Lid of the sealed box with a pool robot's battery and motors. 10,000 a year.

Datum: box rim, box centre; mm, up positive.

- Box: 286 x 86 inside, corner radius 10. A 3 mm ring lies in the rim, 4 outside the inner wall.
- Screws, 3.5 mm: nine a side at y ±53.5, pitch 35.5; one at each end, x ±152.6.
- A tub stands round the box: inside, its end walls are at x ±153.3, each with a slot 27 wide at the end screw.
- Pump plate hangs inside, top at -7, with four screws on a 67 circle. Its 28 mm boss passes up through the lid, with an O-ring at +4.
- Pump duct above: screws (±35, ±35), seats at +20.
- Button at x 121 and charge socket at x 66: 16 mm threads, 22 mm flanges at +56, each on a 16 x 1.5 O-ring.
- Two M4 water probes at (80, -30) and (115, -30), each on a 4 x 1 O-ring.
- Leak test: 0.5 bar inside. In use: 3 m of pool water outside.

Every hole is a possible leak, so there are as few as possible. The pump plate's and duct's screws go into blind bosses. Button, socket and probes have O-ring seats, and the pump's bore is moulded without draft, by a pin drawn first, so that its O-ring is squeezed evenly.

PC-ABS is tough and keeps its shape. The plate is 4 mm thick, and a lip under it centres it in the box. At 0.5 bar the ring's 275 cm² lift with 1,370 N, about 69 N a screw. Between the screw rows, 107 mm apart, a plain plate would see about 26 MPa. Five cross ribs, 10 mm high, make it about six times as stiff where they stand 40 mm apart. By the same sum their crests reach about 25 MPa there. The rib at x -55 sets the height, for it also carries half of the 110 mm bay over the pump, 75 mm of plate in all. If it were 5 mm high, its crest would reach about 57 MPa, while PC-ABS yields at about 55. At 10 mm, 5,290 N mm bend a section of 1,510 mm⁴ whose crest is 11.5 mm from the neutral line: about 40 MPa. The rib at x 55 carries 95 mm of plate, but ends at the tower, 18 mm off the middle, and reaches about 42 MPa there. This is in the leak test only, and leaves about a quarter to the yield point. The crests, at +14, stay clear of the duct.

A hollow tower with 3 mm walls lifts button and socket to +56 and leaves room for their nuts and leads.

The part in build123d (millimetres):

```python
"""Box lid. The box rim, zero in the brief, is at z = 140 here; x and y start from the box centre."""

import math
from build123d import *

DRAFT = 0.6  # degrees, on ribs, bosses and bores
SLOPE = math.tan(math.radians(DRAFT))
UP = (0, 0, 1)
DOWN = (0, 0, -1)
BOSS_D, PILOT_D, CLEAR_D = 7.5, 2.8, 3.9  # for 3.5 mm thread-forming screws
BOX_TOP = 140
BOX_X = 143
BOX_Y = 43
BOX_R = 10
FLANGE_X = 152
FLANGE_Y = 57.5
BOX_LID_T = 4
SIDE_SCREWS, END_SCREW_X = [(35.5 * k, y) for k in range(-4, 5) for y in (-53.5, 53.5)], 152.6
BOX_SCREWS = SIDE_SCREWS + [(-END_SCREW_X, 0), (END_SCREW_X, 0)]
PUMP_Z = 129
PUMP_PLATE_T = 4
PUMP_PLATE_PCD = 67
PUMP_BOSS_D = 28
LID_TOP = BOX_TOP + BOX_LID_T
SWITCH_AT = (121, 0)
CHARGER_AT = (66, 0)
PANEL_HOLE = 16.2
PANEL_Z = 196
PANEL_T = 4
TOWER_R = 15.5
PANEL_SEAT = 1.15
PROBES = [(80, -30), (115, -30)]
PROBE_Z = LID_TOP + 1.5
PROBE_SEAT = 0.75
DUCT_Z = 160
DUCT_SCREWS = [(x, y) for x in (-35, 35) for y in (-35, 35)]


def peg(d, at, length, way=UP, draft=DRAFT):
    """A drafted boss or core pin, d across at its root."""
    return Solid.make_cone(d / 2, d / 2 - length * math.tan(math.radians(draft)), length, Plane(at, z_dir=way))


def turned(profile, at=(0, 0, 0), way=UP):
    """A body of revolution from corners (radius, height)."""
    face = Face(Wire.make_polygon([(r, 0, z) for r, z in profile]))
    return Solid.revolve(face, 360, Axis.Z).moved(Plane(at, z_dir=way).location)


def screw_hole(at, depth, way, d=PILOT_D):
    """The drafted pilot hole of a thread-forming screw, with its lead-in."""
    r = d / 2 + 0.06
    return turned([(0, -0.2), (r + 0.35, -0.2), (r + 0.35, 0), (r, 0.6), (r - depth * SLOPE, depth), (0, depth)], at, way)


def rounded(x0, x1, y0, y1, r, z):
    """A level rectangle with round corners."""
    face = Face(Wire.make_polygon([(x0, y0, z), (x1, y0, z), (x1, y1, z), (x0, y1, z)]))
    return face.fillet_2d(r, face.vertices()) if r > 0 else face


def drafted(face, tip, draft=DRAFT):
    """A level face, extruded to the height tip and narrowing on its way."""
    way = Vector(0, 0, tip - face.center().Z)
    body = Solid.extrude(face, way)
    walls = [wall for wall in body.faces() if abs(wall.normal_at().Z) < 0.5]
    return body.draft(walls, Plane(face.center(), z_dir=way), draft)


def block(x0, x1, y0, y1, root, tip, r=0, draft=DRAFT):
    """A drafted rib, pad or pocket that narrows from its root to its tip."""
    return drafted(rounded(*sorted((x0, x1)), *sorted((y0, y1)), r, root), tip, draft)


def polar(r, angle, z=0):
    return (r * math.cos(math.radians(angle)), r * math.sin(math.radians(angle)), z)


def round_about(body, count, start=0):
    """A pattern about the z axis."""
    return [body.rotate(Axis.Z, start + 360 * k / count) for k in range(count)]


def box_outline(out, z):
    """The dry box's plan, so far outside its inner wall at the rim."""
    return rounded(-BOX_X - out, BOX_X + out, -BOX_Y - out, BOX_Y + out, BOX_R + out, z)


def end_ears(tip):
    """For the lid's two end screws; they stand in the tub's slots."""
    return round_about(block(BOX_X - 5, END_SCREW_X + 3.7, -3.9, 3.9, BOX_TOP, tip, 3.5), 2)


PUMP_COLLAR_Z = LID_TOP + 3
PUMP_SCREWS = [polar(PUMP_PLATE_PCD / 2, 45 + 90 * k)[:2] for k in range(4)]


def tower(grow, root, tip):
    """So far outside the room under the button and the charge socket."""
    r = TOWER_R + grow
    return block(CHARGER_AT[0] - r, SWITCH_AT[0] + r, -r, r, root, tip, 8 + grow)


def pump_bore():
    """Straight, with a lead-in for the pump plate's O-ring."""
    r = PUMP_BOSS_D / 2 + 0.08
    return turned([(0, BOX_TOP), (r + 0.7, BOX_TOP), (r, BOX_TOP + 1.8), (r, PUMP_COLLAR_Z), (0, PUMP_COLLAR_Z)])


hang = PUMP_Z + PUMP_PLATE_T
with BuildPart() as lid:
    add(block(-FLANGE_X, FLANGE_X, -FLANGE_Y, FLANGE_Y, BOX_TOP, LID_TOP, 10, draft=1))
    add(end_ears(LID_TOP))
    add(Solid.extrude(box_outline(-0.3, BOX_TOP) - box_outline(-2.3, BOX_TOP), (0, 0, -2.5)))  # enters the box
    add([peg(PUMP_BOSS_D + 6, (0, 0, LID_TOP), PUMP_COLLAR_Z - LID_TOP), tower(3, BOX_TOP, PANEL_Z), *[peg(10, (x, y, LID_TOP), PROBE_Z - LID_TOP) for x, y in PROBES]])
    add([boss for x, y in PUMP_SCREWS for boss in (peg(BOSS_D, (x, y, BOX_TOP), BOX_TOP - hang, DOWN), peg(BOSS_D, (x, y, LID_TOP), 1.5))])  # blind
    add([peg(BOSS_D + 0.3, (x, y, LID_TOP), DUCT_Z - LID_TOP) for x, y in DUCT_SCREWS])
    add([block(x - 1.1, x + 1.1, -BOX_Y - 3, BOX_Y + 3, LID_TOP, LID_TOP + 10) for x in (-135, -95, -55, 55, 135)])  # at half this height the one at -55 would yield in the leak test
    add([screw_hole((x, y, hang), 10.3, UP) for x, y in PUMP_SCREWS] + [screw_hole((x, y, DUCT_Z), DUCT_Z - LID_TOP, DOWN) for x, y in DUCT_SCREWS], mode=Mode.SUBTRACT)
    add([pump_bore(), tower(0, BOX_TOP, PANEL_Z - PANEL_T), *[peg(CLEAR_D + 0.1, (x, y, LID_TOP), BOX_LID_T, DOWN) for x, y in BOX_SCREWS]], mode=Mode.SUBTRACT)
    for places, top, hole, wall, seat, depth in (((SWITCH_AT, CHARGER_AT), PANEL_Z, PANEL_HOLE, PANEL_T, 20, PANEL_SEAT), (PROBES, PROBE_Z, 4.1, PROBE_Z - BOX_TOP, 6.6, PROBE_SEAT)):
        add([body for at in places for body in (peg(hole + 0.1, (*at, top), wall, DOWN), peg(seat, (*at, top), depth, DOWN))], mode=Mode.SUBTRACT)  # each hole has a seat for an O-ring

result = lid.part
```
